- Back and sides of an upright 19-inch rack in an uncrewed boat. Seven cases, 73 kg in all, slide in from the front.
- Datum: the front frame's rear face. The frame is an 8 mm plate, 840 high and 530 wide, welded to this part's front edges. Base and hood plates close bottom and top.
- Case panels seat on the frame's front face. Cases are 440 wide and reach up to 400 behind their panels. They fill 18 units of 44.45 and blow their warm air out at the back.
- Rails for the cases are welded inside the sides.
- The finished rack goes in through a hatch of 905 × 660.
- Holds at 1 g in any direction, on rubber mounts.
- Shut, cooled room. Six a year.

A frame of bars would need many joints kept square for the cases to slide. I fold back and sides from one 4 mm sheet of 5052, so two bends set the width and the rails have flat walls to weld to. It is 530 wide and 840 high, flush with the front frame.

The depth is 410. With the frame's 8 mm, the longest case ends 14 short of the back's inner face, so its air needs a way straight out. I cut twelve windows of 90 × 180, two to every three units. The cases' heights fall into the same groups of three, so each has windows behind it.

Bars of 43 between the rows and 45 down the middle remain, and they brace the rack sideways against 73 × 9.81 = 716 N. With the front frame, base and hood welded on, it becomes a closed box. How it shakes on its rubber mounts is to be tested.

The part in build123d (millimetres):

```python
"""Rack cradle. The rack's back and sides.

The origin is the middle of the back's outer face. X runs up the rack, and Z toward the front frame, whose rear face lies at Z 410.
"""

from build123d import *

RACK = (840, 530, 410)
RACK_UNITS = 18
RACK_T = 4
RACK_UNIT = 44.45
RACK_WINDOW = 450


def strip(points, thickness, radius):
    """The section of a folded sheet: points along its outer face, with the metal to their left."""
    ways = [(Vector(b) - Vector(a)).normalized() for a, b in zip(points, points[1:])]
    lefts = [Vector(-w.Y, w.X) for w in (ways[0], *ways, ways[-1])]
    inner = [Vector(p) + (a + b) * (thickness / (1 + a.dot(b))) for p, a, b in zip(points, lefts, lefts[1:])]
    face = Face(Wire.make_polygon([*map(Vector, points), *inner[::-1]]))
    for corners, r in ((points, radius + thickness), (inner, radius)):
        face = face.fillet_2d(r, [face.vertices().sort_by_distance(p)[0] for p in corners[1:-1]])
    return face


height, width, depth = RACK
with BuildPart() as cradle:
    with BuildSketch(Plane.YZ):
        add(strip([(-width / 2, depth), (-width / 2, 0), (width / 2, 0), (width / 2, depth)], RACK_T, RACK_T))
    extrude(amount=height / 2, both=True)
    with BuildSketch():
        with GridLocations(3 * RACK_UNIT, RACK_WINDOW / 2, RACK_UNITS // 3, 2):
            RectangleRounded(90, 180, 20)  # the units blow out here
    extrude(amount=RACK_T, mode=Mode.SUBTRACT)

result = cradle.part
```
